Eight coils of 0.5 mm wire must be kept off the iron of a 48 V motor's stator, at up to 110 °C, by one piece pushed in from each end of its 54.5 ±0.25 mm stack. The slots lie 19.5 to 25.5 mm from the axis between 5.2 mm poles, with 1.5 mm corner radii and 2.3 mm mouths that a winding needle must still pass; beyond the stack's face the end turns build up 3.8 mm, and a 1 mm ring-shaped circuit board, 39.8 mm bore and 50.6 mm outside, must lie centred over them. The housing leaves a ring from 18.6 to 25.8 mm radius and 7 mm deep, and the yearly need is 10,000.

One moulding in PA6-GF30 serves both ends, because the glass-filled nylon stands the heat and fills thin walls. A 1 mm end plate carries eight sleeves, 26.5 mm long with 0.95 mm walls. They start 0.05 mm clear of the iron and taper at 0.52° inside and out, so the mould's cores draw and the sleeves slide in easily.

Two sleeves cover 53 mm of the stack. The gap of about 1.5 mm between their ends absorbs the stack's tolerance; the walls on either side hold the wire off the iron there.

Two ring-shaped cheeks rise 5 mm from the stack and hold the end turns, which reach 4.8 mm including the plate. The board rests on both cheeks. The inner one, slotted for the needle, runs on 1 mm higher at 39.5 mm diameter and centres the board's 39.8 mm bore. Each sleeve is open toward the axis, always a little wider than the iron's 2.3 mm mouth, so the needle never touches plastic first.

The part in build123d (millimetres):

```python
"""Insulator. z = 0 lies on the stack's end; eight sleeves line the slots to the middle of the stack."""

import math
from build123d import *

FRAME = 56.4
DRAFT_OUT = 1
BORE = 36
POLES, POLE_W = 8, 5.2
SHOE_R, YOKE_R = 19.5, 25.5
SLOT_R, SLOT_MOUTH = 1.5, 2.3
POLE_ANGLES = [(k + 0.5) * 360 / POLES for k in range(POLES)]
SLEEVE_L, SLEEVE_T, SLEEVE_PLAY, SLEEVE_DRAFT = 26.5, 0.95, 0.05, 0.52
END_PLATE_T = 1
CHEEK_H = 5
CHEEK_IN = (18.8, 20.2)
CHEEK_OUT = (24.65, 25.75)
BOARD_BORE = 39.8
BOARD_T = 1
BOARD_PLAY = 0.15


def tan(degrees):
    return math.tan(math.radians(degrees))


def polar(radius, degrees):
    return radius * math.cos(math.radians(degrees)), radius * math.sin(math.radians(degrees))


def half_section(*corners):
    """A section through the axis from (radius, z) corners; a third number rounds that corner."""
    with BuildSketch(Plane.XZ) as section:
        Polygon(*[c[:2] for c in corners], align=None)
        for r, z, radius in (c for c in corners if len(c) == 3):
            fillet(section.vertices().sort_by_distance((r, z, 0))[0], radius)
    return section.sketch


def winding_slot(inset=0, z=0):
    """The slot on +x between two poles, made smaller all round by inset."""
    with BuildSketch(Plane.XY.offset(z)) as slot:
        Circle(YOKE_R - inset)
        Circle(SHOE_R + inset, mode=Mode.SUBTRACT)
        apex = (POLE_W / 2 + inset) / math.sin(math.radians(POLE_ANGLES[0]))
        with Locations((apex, 0)):
            Polygon((0, 0), polar(FRAME, -POLE_ANGLES[0]), polar(FRAME, POLE_ANGLES[0]), align=None, mode=Mode.INTERSECT)
        fillet(slot.vertices(), SLOT_R - inset)
    return slot.sketch


def sleeve_room():
    """The inside of one insulator sleeve, with the mouth that the winding needle passes."""
    inset = SLEEVE_PLAY + SLEEVE_T - END_PLATE_T * tan(SLEEVE_DRAFT)
    with BuildPart() as room:
        extrude(winding_slot(inset, END_PLATE_T), amount=-END_PLATE_T - SLEEVE_L, taper=SLEEVE_DRAFT)
        with BuildSketch(Plane.XY.offset(CHEEK_H + BOARD_T)):
            with Locations((SHOE_R, 0)):
                Rectangle(2 * (SHOE_R - BORE / 2) + 1, SLOT_MOUTH + 0.7)
        extrude(amount=-CHEEK_H - BOARD_T - SLEEVE_L, taper=SLEEVE_DRAFT)
    return room.part


(a, b), (c, d), lean, lip = CHEEK_IN, CHEEK_OUT, CHEEK_H * tan(DRAFT_OUT), BOARD_BORE / 2 - BOARD_PLAY
sleeve = extrude(winding_slot(SLEEVE_PLAY), amount=-SLEEVE_L, taper=SLEEVE_DRAFT)
room = sleeve_room()
with BuildPart() as insulator:
    revolve(half_section((a, 0), (d, 0), (d - lean, CHEEK_H), (c + lean, CHEEK_H), (c, END_PLATE_T, 0.15), (b, END_PLATE_T, 0.15), (b - lean, CHEEK_H),
                         (lip, CHEEK_H), (lip - 0.02, CHEEK_H + BOARD_T), (a + lean, CHEEK_H + BOARD_T)))
    with PolarLocations(0, POLES):
        add(sleeve)
        add(room, mode=Mode.SUBTRACT)

result = insulator.part
```
